Three stimulation leads leave the rear edge of an arm splint. If someone catches one, the pull must end in the splint and not in the electrode connectors. Design the piece that holds the leads down.

Datum: centre of the splint's seat face; x along the leads, y across them, z into the splint; mm.

- Leads: diameter 3, soft jacket, lying flush in grooves 3 wide and 3 deep at y −4.2, 0 and 4.2.
- Seat: 6 along x and 22.6 along y. A strap passes just ahead of it, so nothing may stand beyond x ±3.
- Two pilot holes at y ±8, 1.7 wide and 4.8 deep, for countersunk thread-forming screws 2 × 8 with 4 mm heads.
- Pull: 20 N on any one lead, without cutting its jacket.
- Worn against sleeves, so no sharp corners outside.
- Quantity: 40 a year.

A 20 N pull on a soft 3 mm lead calls for a firm squeeze over a short length. The clamp is a bar with three blunt teeth, printed in PETG on its outer face with the teeth up, so it needs no support.

Each tooth is 3 mm long and 2.4 mm wide, and reaches 0.6 mm into its groove. That presses the lead from 3 to 2.4 mm. The bar itself bears on the seat, so the squeeze is set by the tooth and not by how hard the screws are turned. I estimate a hold of 30 N a lead, still to be tested.

The bar is 22 × 5.7 mm with round ends, which fits the seat with 0.3 mm to spare along the leads. It is 4 mm thick: the 8 mm screws then reach 4.1 mm into the 4.8 mm pilot holes and don't bottom. Their heads are sunk 0.1 mm, and the outer edge has a 0.4 mm chamfer, so sleeves don't catch.

The part in CadQuery (millimetres):

```python
"""Lead clamp. It bears on z = 0, and its teeth reach into the grooves."""

import cadquery as cq

SHELL_REAR = -143
LEDGE_X = (-137, -82)
CLAMP_Z, CLAMP_THICK, CLAMP_END, CLAMP_PITCH, CLAMP_TOOTH = (-22, 0), 4, 3, 4.2, (3, 2.4, 0.6)
CASE_PLAY = 0.3
LEAD_IN = 0.4
SCREW_HEAD = 4
SCREW_SUNK = 0.1
SCREW_HOLE = 2.4
CLAMP_WIDE, CLAMP_LONG = LEDGE_X[0] - SHELL_REAR, CLAMP_Z[1] - CLAMP_Z[0]
CLAMP_GROOVES = {"finger": CLAMP_PITCH, "flexor": 0, "thumb": -CLAMP_PITCH}
CLAMP_SCREWS = [(0, side * (CLAMP_LONG / 2 - CLAMP_END)) for side in (-1, 1)]

result = (
    cq.Workplane("XY")
    .slot2D(CLAMP_LONG, CLAMP_WIDE - CASE_PLAY, 90)
    .extrude(-CLAMP_THICK)
    .faces("<Z")
    .edges()
    .chamfer(LEAD_IN)
    .faces(">Z")
    .workplane(origin=(0, 0, 0))
    .pushPoints([(0, y) for y in CLAMP_GROOVES.values()])
    .box(*CLAMP_TOOTH, centered=(True, True, False))
    .faces("<Z")
    .workplane(origin=(0, 0, 0))
    .pushPoints(CLAMP_SCREWS)
    .circle(SCREW_HEAD / 2)
    .cutBlind(-SCREW_SUNK)
    .faces("<Z")
    .workplane(offset=-SCREW_SUNK, origin=(0, 0, 0))
    .pushPoints(CLAMP_SCREWS)
    .cskHole(SCREW_HOLE, SCREW_HEAD, 90)
)
```
